We need the floor frame of a pool cleaning robot; it carries everything else. Datum: x back from the front wheel axis, ±y from the middle, z up from the pool floor, mm.

Fixing points, x/y/z: top shell 20/118/134, 140/127/114, 212/122/55; side plates 45/122/24, 88/122/24, 66/122/104; sealed box 152/100/61, 208/100/61; tail 300/47/110; ballast 42/101/20, 74/101/20; brush support, hanging below z 93.5, −56/0, −36/0. Under the floor, z 10: scraper 83/0, 83/80; drain flaps 160/117, 160/135, over holes at 180/126. Foam floats push on at −40/123.

The shell's edge stands on z 13, 171 out at x 85. The side plates' inner faces are at y 143. Brushes: 90 across, 282 wide, axis −43/44. Rear wheel: 76 across, 38 wide, 8 mm pin at 314/38. Basket spigot: 143.4 x 27.4, x 56, z 22. The shell's handle recess lies on the frame over the brushes; its two slots, 9 x 50 at −36/38, go on down through the frame.

Full weight 80 N; chlorinated water; 20,000 a year.

With this many fixing points at different heights, one moulding replaces a frame and a bag of brackets, and 20,000 a year pays for the mould. The shell shades the frame, so ABS will do.

The floor is 3 mm thick, from z 10 to 13. At the front it turns up behind the brushes and forward over them as one bent wall, about 2 mm behind the fins and 4.5 mm above them. All of it draws downward. Only the rear pin's holes lie across the pull, and one core pin forms them.

The posts for plates, box and tail are cored from below, which keeps their walls near 2 mm; solid ones would sink and cool slowly. The shell's towers are hollow too, and their screws go in from underneath.

The inlet keeps 144 x 28 mm at the basket and flares to 150 x 34 at the floor. A bead 1.8 mm high stands about 1 mm outside the shell's edge and keeps it from spreading.

The part in CadQuery (millimetres):

```python
"""Chassis."""

import math
import cadquery as cq

WALL, SEAM = 3, 0.4
FLANK = [
    (-80, (144, 175), (149, 130), (151, 80), (152, 36), (153, 17), (153.5, 4)),
    (-20, (142, 175), (149, 135), (151, 80), (152, 36), (153, 17), (153.5, 4)),
    (45, (126, 175), (147, 142), (151, 80), (154, 36), (166, 17), (167, 4)),
    (85, (100, 170), (146, 142), (152, 80), (156, 36), (171, 17), (172, 4)),
    (115, (100, 162), (145, 137), (152, 80), (156, 36), (170, 17), (171, 4)),
    (160, (110, 145), (145, 109), (149, 68), (152, 35), (161, 17), (162, 4)),
    (205, (110, 110), (138, 68), (140, 48), (142, 31), (148, 17), (149, 4)),
    (240, (100, 72), (123, 39), (125, 31), (127, 24), (132, 16), (133, 4)),
    (260, (88, 54), (109, 30), (111, 25), (114, 20), (119, 15), (120, 4)),
    (276, (76, 48), (95, 27), (97, 23), (100, 19), (105, 15), (106, 4)),
]
DRAFT, LEAST_DRAFT = 1, 0.6
BIG, MID, SMALL = (4.2, 3.3, 4.6, 8.6), (3.5, 2.8, 3.9, 7.4), (2.9, 2.3, 3.3, 6.2)
REAR = (314, 38)
REAR_R = 38
WELL_Y = 19.5
SHAFT_D = 8
PLATE_Y = 143
PLATE_T = 3
FEET = [(45, 24), (88, 24), (66, 104)]
FOOT_Y = 122
FLOOR_Z, FLOOR_TOP, ROOF_Z, SHROUD_X = 10, 13, 93.5, 4
TOWERS = [(20, 118, 134), (140, 127, 114), (212, 122, 55)]
DECK_POST = (300, 47, 110)
SUPPORT_SCREWS = (-56, -36)
FLOAT_PEG = (-40, 123)
ROOF_SLOT = (-36, 38, 9, 50)
INLET_X, INLET_SIZE, INLET_R, INLET_TOP, INLET_FLARE = 56, (28, 144), 12, 22, 14
LIP_BEAD = 1.6, 1.8  # width and height
SCRAPER_X = 83
SCRAPER_SCREWS = (-80, 0, 80)
DRAIN, DRAIN_SIZE, DRAIN_SCREWS = (180, 126), (24, 20), [(-20, -9), (-20, 9)]
BALLAST = (58, 101)
BALLAST_PITCH = 32
BALLAST_Z = 20
EAR_Z = 61
BOX_EARS = [(x, s * 100) for x in (152, 208) for s in (-1, 1)]


def outline(plane, *runs):
    """A closed wire through runs of points, each an arc of three or a spline of more; straight lines join the runs."""
    here = runs[0][0]
    path = plane.moveTo(*here)
    for run in runs:
        if math.dist(here, run[0]) > 1e-6:
            path = path.lineTo(*run[0])
        if len(run) == 3:
            path = path.threePointArc(run[1], run[2])
        elif len(run) > 3:
            path = path.spline(run[1:], includeCurrent=True)
        here = run[-1]
    return path.close()


def across(runs, y0, y1):
    """A side view (x, z) as a solid from y0 to y1."""
    return outline(cq.Workplane("XZ", origin=(0, y1, 0)), *runs).extrude(y1 - y0)


def beside(run, gap):
    """A run of points moved to its right by gap."""
    params = [sum(math.dist(a, b) for a, b in zip(run[:i], run[1 : i + 1])) for i in range(len(run))]
    line = cq.Edge.makeSpline([cq.Vector(*p) for p in run], parameters=params)
    ways = [line.tangentAt(u, mode="parameter") for u in params]
    return [(x + way.y * gap, z - way.x * gap) for (x, z), way in zip(run, ways)]


def polar(radius, angle, centre=(0, 0)):
    return centre[0] + radius * math.cos(math.radians(angle)), centre[1] + radius * math.sin(math.radians(angle))


def both(*shapes):
    return [*shapes, *(shape.mirror("XZ") for shape in shapes)]


def gathered(shapes):
    """Several shapes on one stack, to join or cut at once."""
    return cq.Workplane("XY").newObject([solid for shape in shapes for solid in shape.solids().vals()])


def turned(*profile):
    """A solid of revolution about z through (radius, z) corners."""
    return cq.Workplane("XZ").polyline(profile).close().revolve(360, (0, 0, 0), (0, 1, 0))


def rod(d, z0, z1, draft=0.0):
    """A round of diameter d at z0 that narrows toward z1 by the draft."""
    return turned((0, z0), (d / 2, z0), (d / 2 - abs(z1 - z0) * math.tan(math.radians(draft)), z1), (0, z1))


def oblong(length, width, radius, centre, z0, z1):
    """A box with rounded upright edges."""
    return (
        cq.Workplane("XY", origin=(*centre, z0))
        .rect(length, width)
        .extrude(z1 - z0)
        .edges("|Z")
        .fillet(radius)
    )


def prism(runs, z0, z1, draft=0.0):
    """A plan raised from z0 to z1; it narrows on the way by the draft."""
    plan = outline(cq.Workplane("XY", origin=(0, 0, z0)), *runs)
    if not draft:
        return plan.extrude(z1 - z0)
    near = plan.val()
    far = near.offset2D(-abs(z1 - z0) * math.tan(math.radians(draft)), "intersection")[0]
    far = far.moved(cq.Location(cq.Vector(0, 0, z1 - z0)))
    return cq.Workplane(obj=cq.Solid.makeLoft([near, far], True))


def block(xs, ys, zs, draft=0.0):
    """A box between two x, two y and two z, narrowing from the first z to the second."""
    (x0, x1), (y0, y1), (z0, z1) = xs, ys, zs
    base = cq.Workplane("XY", origin=((x0 + x1) / 2, (y0 + y1) / 2, z0)).rect(x1 - x0, y1 - y0)
    if not draft:
        return base.extrude(z1 - z0)
    less = abs(z1 - z0) * math.tan(math.radians(draft))
    return base.workplane(offset=z1 - z0).rect(x1 - x0 - 2 * less, y1 - y0 - 2 * less).loft(ruled=True)


def drawn(depth):
    """What a wall of that depth leans by the least draft."""
    return depth * math.tan(math.radians(LEAST_DRAFT))


def boss(screw, tip, root):
    """A boss for that screw, with draft from its root to its tip."""
    return rod(screw[3], tip, root, -0.8)


def pilot(screw, tip, floor):
    """The boss's hole, with a lead-in. It has its size halfway down."""
    way, r, taper = math.copysign(1, floor - tip), screw[1] / 2, drawn(abs(floor - tip) / 2)
    return turned((0, tip - way), (r + 0.45, tip - way), (r + 0.45, tip), (r + taper, tip + way * 0.5), (r - taper, floor), (0, floor))


def post(x, y, top, screw):
    """A post for a screw from above, cored from below."""
    body = rod(screw[3] - 0.4, top, FLOOR_TOP - 1, -DRAFT)
    core = pilot(screw, top, top - 11).union(rod(screw[1] + 0.8, top - 10, FLOOR_Z - 1, -DRAFT))
    return body.translate((x, y, 0)), core.translate((x, y, 0))


def whole(*runs):
    """A plan whose right half is given."""
    return [*runs, *([(x, -y) for x, y in run[::-1]] for run in runs[::-1])]


def inlet_plan(grow):
    return (
        cq.Sketch()
        .rect(INLET_SIZE[0] + 2 * grow, INLET_SIZE[1] + 2 * grow)
        .vertices()
        .fillet(INLET_R + grow)
    )


def inlet(grow, z):
    """The inlet's funnel from its top down to z, flaring on the way."""
    depth = INLET_TOP - z
    foot = inlet_plan(grow + depth * math.tan(math.radians(INLET_FLARE)))
    return (
        cq.Workplane("XY", origin=(INLET_X, 0, INLET_TOP))
        .placeSketch(inlet_plan(grow), foot.moved(cq.Location(cq.Vector(0, 0, -depth))))
        .loft(ruled=True)
    )


heel = [(282, FLOOR_Z), (303, 13.5), (321, 24), (333.5, 42), (340, 67)]
lip = [(x, row[-1][0] + 2 * SEAM + LIP_BEAD[0]) for x, *row in FLANK if x > 80]
walls = [(-70, PLATE_Y - 0.2), (100, PLATE_Y - 0.2), (278, 83.6), (296, 74.2), (320, 59.4), (346, 41)]
roof = ROOF_Z + WALL
bend = SHROUD_X - 28.5, roof - 31.5
section = [
    [(SHROUD_X + 1, FLOOR_Z)],
    heel,
    beside(heel, -2.8)[:0:-1] + [(282, FLOOR_TOP)],
    [(SHROUD_X + 1 + WALL, FLOOR_TOP)],
    [polar(31.5, a, bend) for a in (2, 46, 90)],
    [(-63.5, roof)],
    [(-64, ROOF_Z)],
    [polar(31.5 - WALL, a, bend) for a in (90, 46, 2)],
]


def arch(r):
    return [[(REAR[0] + r + 0.6, FLOOR_Z - 2)], [polar(r, a, REAR) for a in (1, 90, 179)], [(REAR[0] - r - 0.6, FLOOR_Z - 2)]]


def well(grow):
    half = WELL_Y + grow + 0.4
    return across(arch(REAR_R + 3 + grow), -30, 30).intersect(block((250, 380), (-half, half), (FLOOR_Z - 2, 90), 0.6))


posts = (
    [post(x, s * FOOT_Y, z, MID) for x, z in FEET for s in (-1, 1)]
    + [post(x, y, EAR_Z, MID) for x, y in BOX_EARS]
    + [post(DECK_POST[0], s * DECK_POST[1], DECK_POST[2], MID) for s in (-1, 1)]
)
small = [(SCRAPER_X, y) for y in SCRAPER_SCREWS] + [(DRAIN[0] + dx, s * (DRAIN[1] + dy)) for dx, dy in DRAIN_SCREWS for s in (-1, 1)]
weights = [(BALLAST[0] + a * BALLAST_PITCH / 2, s * BALLAST[1]) for a in (-1, 1) for s in (-1, 1)]

chassis = across(section, -180, 180).intersect(
    prism(whole(*([p] for p in walls)), 0, 100, 0.6).union(
        prism(whole([(2, PLATE_Y + PLATE_T)], [(84, PLATE_Y + PLATE_T)], lip), 0, FLOOR_TOP)
    )
)

bead = prism(
    [[(x, y - SEAM) for x, y in lip], [(x, y - SEAM - LIP_BEAD[0]) for x, y in lip[::-1]]],
    FLOOR_TOP - 1,
    FLOOR_TOP + LIP_BEAD[1],
).intersect(block((lip[0][0] + 7, lip[-1][0] - 2), (0, 200), (0, 20)))
chassis = chassis.union(gathered(both(bead)))

tub = across([[(200, FLOOR_Z + 1)], beside(heel, -1), [(332, 84)], [(322, 130)], [(200, 130)]], -80, 80)
skin = tub.union(block((0, 260), (-140, 140), (FLOOR_Z + 1, 130)))
chassis = chassis.union(gathered([shape.intersect(skin) for shape in (well(WALL), *(body for body, _ in posts))]))
chassis = chassis.cut(gathered([well(0), *(core for _, core in posts)]))

chassis = chassis.union(gathered(both(*(rod(13.6, z, FLOOR_TOP - 1, -0.7).translate((x, y, 0)) for x, y, z in TOWERS))))
chassis = chassis.cut(
    gathered(
        both(
            *(
                rod(9, z - 3, FLOOR_Z - 1, -0.7).union(rod(BIG[2], z - 4, z + 1)).translate((x, y, 0))
                for x, y, z in TOWERS
            )
        )
    )
)

chassis = chassis.union(inlet(2.5, FLOOR_TOP - 1)).cut(inlet(0, FLOOR_Z - 1))

chassis = chassis.union(
    gathered(
        both(
            block((14, 72), (80, 82), (FLOOR_TOP - 1, INLET_TOP - 1), DRAFT),
            block((94, 250), (92, 94), (FLOOR_TOP - 1, 20), DRAFT),
            block((30, 100), (108, 110), (FLOOR_TOP - 1, 20), DRAFT),
        )
    )
)
chassis = chassis.union(
    gathered(
        both(
            *(
                block((a - 1, a + 1), (93, b), (FLOOR_TOP - 1, 24), DRAFT)
                for a, b in ((128, 140), (178, 110), (196, 134), (230, 122))
            )
        )
    )
)

chassis = chassis.union(
    gathered(
        [boss(SMALL, 20, FLOOR_TOP - 1).translate((x, y, 0)) for x, y in small]
        + [boss(SMALL, BALLAST_Z, FLOOR_TOP - 1).translate((x, y, 0)) for x, y in weights]
    )
)
chassis = chassis.cut(
    gathered(
        [pilot(SMALL, FLOOR_Z, 21).translate((x, y, 0)) for x, y in small]
        + [pilot(SMALL, BALLAST_Z, 12).translate((x, y, 0)) for x, y in weights]
    )
)

peg = turned((0, roof + 16), (1.6, roof + 16), (2, roof + 15), (2.2, roof - 1), (0, roof - 1))
chassis = chassis.union(gathered(both(peg.translate((*FLOAT_PEG, 0)))))

slot_x, slot_y, *slot = ROOF_SLOT
chassis = chassis.cut(
    gathered(
        both(oblong(*DRAIN_SIZE, 3, DRAIN, 5, 15), oblong(*slot, 3, (slot_x, slot_y), 90, 100))
        + [rod(MID[2], 90, 100).translate((x, 0, 0)) for x in SUPPORT_SCREWS]
    )
)

axle_core = cq.Workplane("XZ", origin=(REAR[0], 0, REAR[1])).circle((SHAFT_D + 0.1) / 2).extrude(30, both=True)
chassis = chassis.cut(axle_core)

result = chassis
```
